The head of a 1.65 kg hobby robot needs a floor to stand on, and the open top of the torso needs closing. One piece does both; 1,000 are needed a year.

Datum is the centre of the neck's seat.
- The neck has a 9.8 mm spigot and takes two 2 mm screws from below, 7.5 mm to the left and right.
- The shoulder brackets' flat tops lie 5 mm higher than the seat. They run from 45.5 to 55.5 mm out on each side, with M2 threads 49.5 mm out and 13.5 mm to front and rear.
- The torso's front and back plates stand 39.5 mm apart inside, and end level with the seat.
- People will pick the robot up or tip it by the head: allow 16 N sideways, 53 mm above the seat.

The seat is lower than the brackets, so the deck is a strip that steps up at both ends. I cut it from 1 mm 5052-H32 aluminium and bend it four times. It is 38.9 mm deep, which drops between the plates with 0.3 mm each side, and 111 mm long, flush with the brackets' outer ends.

The push on the head gives 16 × 53 = 848 N mm, half of it to each side. Across the neck hole 28.7 mm of sheet remains: 424 / (28.7 × 1² / 6) = 89 MPa, under half of yield, so 1 mm is enough.

The neck hole is 10.2 mm, 0.4 over the spigot. Each riser stands 2.5 mm inboard of the bracket. Only 3 mm of flat lies between its two bends, so the brake tooling has to suit a close pair.

CAD program (CadQuery, mm):

```python
"""Shoulder deck. Closes the torso's top, and steps up over each side bracket."""

import cadquery as cq

SHEET = 1.0
BEND = 2 * SHEET  # from an outside face to where its bend begins
SCREW_HOLE = 2.4
DRIVE_FACE, REAR_FACE = 19, -20.5
CASE_HALF = (DRIVE_FACE - REAR_FACE) / 2
TORSO_HALF_W = 55.5
TORSO_TOP = 91
SIDE_SCREW_X = 49.5
EPAULET_X, EPAULET_TOP, EPAULET_SCREW_Y = 42, 97, 13.5
GAP = 0.3  # between the deck and each torso plate
NECK_SCREW_X = 7.5
NECK_SPIGOT = 9.8

depth, flat = 2 * (CASE_HALF - GAP), EPAULET_X - SHEET
top, root = EPAULET_TOP - TORSO_TOP, EPAULET_X + BEND

deck = (
    cq.Workplane("XZ")
    .moveTo(0, -SHEET)
    .lineTo(flat, -SHEET)
    .tangentArcPoint((EPAULET_X + SHEET, SHEET), relative=False)
    .lineTo(EPAULET_X + SHEET, top - BEND)
    .tangentArcPoint((root, top - SHEET), relative=False)
    .lineTo(TORSO_HALF_W, top - SHEET)
    .lineTo(TORSO_HALF_W, top)
    .lineTo(root, top)
    .tangentArcPoint((EPAULET_X, top - BEND), relative=False)
    .lineTo(EPAULET_X, SHEET)
    .tangentArcPoint((flat, 0), relative=False)
    .lineTo(0, 0)
    .close()
    .extrude(depth / 2, both=True)
    .mirror("YZ", union=True)
)

result = (
    deck.faces(">Z")
    .workplane(origin=(0, 0, 0))
    .hole(NECK_SPIGOT + 0.4)
    .pushPoints([(side * NECK_SCREW_X, 0) for side in (1, -1)])
    .hole(SCREW_HOLE)
    .pushPoints([(side * SIDE_SCREW_X, way * EPAULET_SCREW_Y) for side in (1, -1) for way in (1, -1)])
    .hole(SCREW_HOLE)
)
```
